- This cloth covers the back of the thumb's end in a pneumatic exercise glove.
- x = 0 is the seam to the panel behind it, 31 mm wide.
- One clip is fastened at x = 7.5 by two hooks, 3 mm long, 5.3 to 6.8 mm off the centreline.
- An end cap is fastened at x = 25 by two hooks, 5 mm long, 5.6 to 7.4 mm off the centreline. Its foot covers x = 20.3 to 32.7 and is 17.5 mm wide.
- Underneath, a pocket of 1.5 mm cloth takes a thumb 22 mm wide, whose tip reaches x = 33.5. The pocket needs a 3 mm seam margin all round.
- The cap pushes toward the tip with 15.3 N, and can be pulled back with 17 N.
- Washed regularly; 50,000 a year.

Width follows from the thumb: 22 mm, plus two pocket walls of 1.5 mm and two seam margins of 3 mm, makes 31 mm. The same sum past the thumb's tip puts the end at x = 38.

The end is a near half-circle of 15.4 mm radius, so the overlock runs round without a corner. The front corners of the cap's foot still have at least 2 mm of cloth outside them.

I use 2 mm jersey-faced neoprene, cut and slotted by one steel-rule die. The clip gets slots of 4 × 2 mm and the cap 6 × 2 mm. The cap's hooks are a shade wider over their barbs than their slots allow, and the cloth gives by that 0.1 mm as they pass. Outside the cap's slots at least 6.5 mm of cloth remains.

The part in CadQuery (millimetres):

```python
"""Wide tip panel."""

import cadquery as cq

PITCH = 15
CAP_AT = 10
SNAP_T = 1
STUD_HOOKS, ANCHOR_HOOKS = (3, 6.3), (5, 6.8)  # their length, and their outer faces from the middle
CLOTH = 2
THUMB_W, FINGER_TIP, HOLE_W = 31, 23, 2


def hook_holes(panel, x, hooks):
    """The slots for the two hooks that fasten a clip or the cap."""
    length, y = hooks[0] - SNAP_T + HOLE_W, hooks[1] - SNAP_T / 2
    return (
        panel.faces(">Z")
        .workplane(origin=(0, 0, 0))
        .pushPoints([(x, -y), (x, y)])
        .slot2D(length, HOLE_W)
        .cutThruAll()
    )


def clip_x(k):
    return (k - 0.5) * PITCH


def tip_panel():
    """To the fingertip; it carries the pocket."""
    count = 1
    half, last = THUMB_W / 2, count * PITCH
    panel = (
        cq.Workplane("XY", origin=(0, 0, -CLOTH))
        .box(last + FINGER_TIP, THUMB_W, CLOTH, centered=(False, True, False))
        .edges("|Z and >X")
        .fillet(half - 0.1)
    )
    for k in range(1, count + 1):
        panel = hook_holes(panel, clip_x(k), STUD_HOOKS)
    return hook_holes(panel, last + CAP_AT, ANCHOR_HOOKS)


result = tip_panel()
```
